- Front skin of a laboratory instrument's sloping panel: covers six keys and frames a display. Used with gloves, wiped with 70% ethanol.
- Datum: the middle key; u across, v up the panel.
- Switches at u = -44, -22, 0, 22 and 44, v = 0, and one larger main key at (63, 17.5). The panel has 11 mm holes there.
- Switch buttons end 0.4 mm above the surface that the skin is stuck to, and travel 0.25 mm.
- Display: 94 x 24 mm, centred at (0, 22). A clear pane, 100 x 31 mm, centred at (0, 23.25), is bonded behind the skin.
- Flat area: v -16 to 50; 164 mm wide at mid-height, about 150 mm at top and bottom.
- 4,000 a year.

One continuous film leaves no gaps round the keys for liquid to enter. I use 0.3 mm polycarbonate, thin enough to flex over a switch that travels only 0.25 mm.

Each key is formed 0.6 mm upward with a rim sloping at 45 degrees. A gloved finger can feel it, and the film's underside stays 0.2 mm clear of the button until pressed. The five row keys are 12.5 mm across the top; the main key is 15.5 mm.

The window is 90 x 20 mm. It hides 2 mm of the display's edge all round and leaves at least 4 mm of film to bond to the clear pane. The keys' rims stay outside the pane, by 0.9 mm at the row.

The keys are hot-formed over a plate, then window and outline are routed, so every corner is round. The outline is about 156 x 60.5 mm with bowed sides, inside the flat area.

The model, in build123d:

```python
"""Overlay."""

import math
from build123d import *

KEY_PITCH = 22
KEY_RISE = 0.6
KEYS = [*((i * KEY_PITCH, 0, 12.5) for i in range(-2, 3)), (63, 17.5, 15.5)]  # across, up, embossed diameter
OVERLAY_SIDE, OVERLAY_T = [(73.5, -13), (78, 14), (74, 47.5)], 0.3
WINDOW = (90, 20)
LCD_V = 22
UP = (Align.CENTER, Align.CENTER, Align.MIN)


def overlay_outline(grow=0):
    with BuildSketch() as outline:
        with BuildLine():
            low, mid, high = [(u + grow, v + math.copysign(grow, v)) for u, v in OVERLAY_SIDE]
            Line((0, low[1]), low)
            ThreePointArc(low, mid, high)
            Line(high, (0, high[1]))
            mirror(about=Plane.YZ)
        make_face()
        fillet(outline.vertices().group_by(Axis.Y)[0], 12 + grow)
        fillet(outline.vertices().group_by(Axis.Y)[-1], 5 + grow)
    return outline.sketch


with BuildPart() as overlay:
    with BuildSketch():
        add(overlay_outline())
        with Locations((0, LCD_V)):
            RectangleRounded(*WINDOW, 1.2, mode=Mode.SUBTRACT)
    extrude(amount=OVERLAY_T)
    for u, v, d in KEYS:
        for z, mode in ((OVERLAY_T, Mode.ADD), (0, Mode.SUBTRACT)):
            with Locations((u, v, z)):
                Cone(d / 2 + KEY_RISE, d / 2, KEY_RISE, align=UP, mode=mode)

result = overlay.part
```
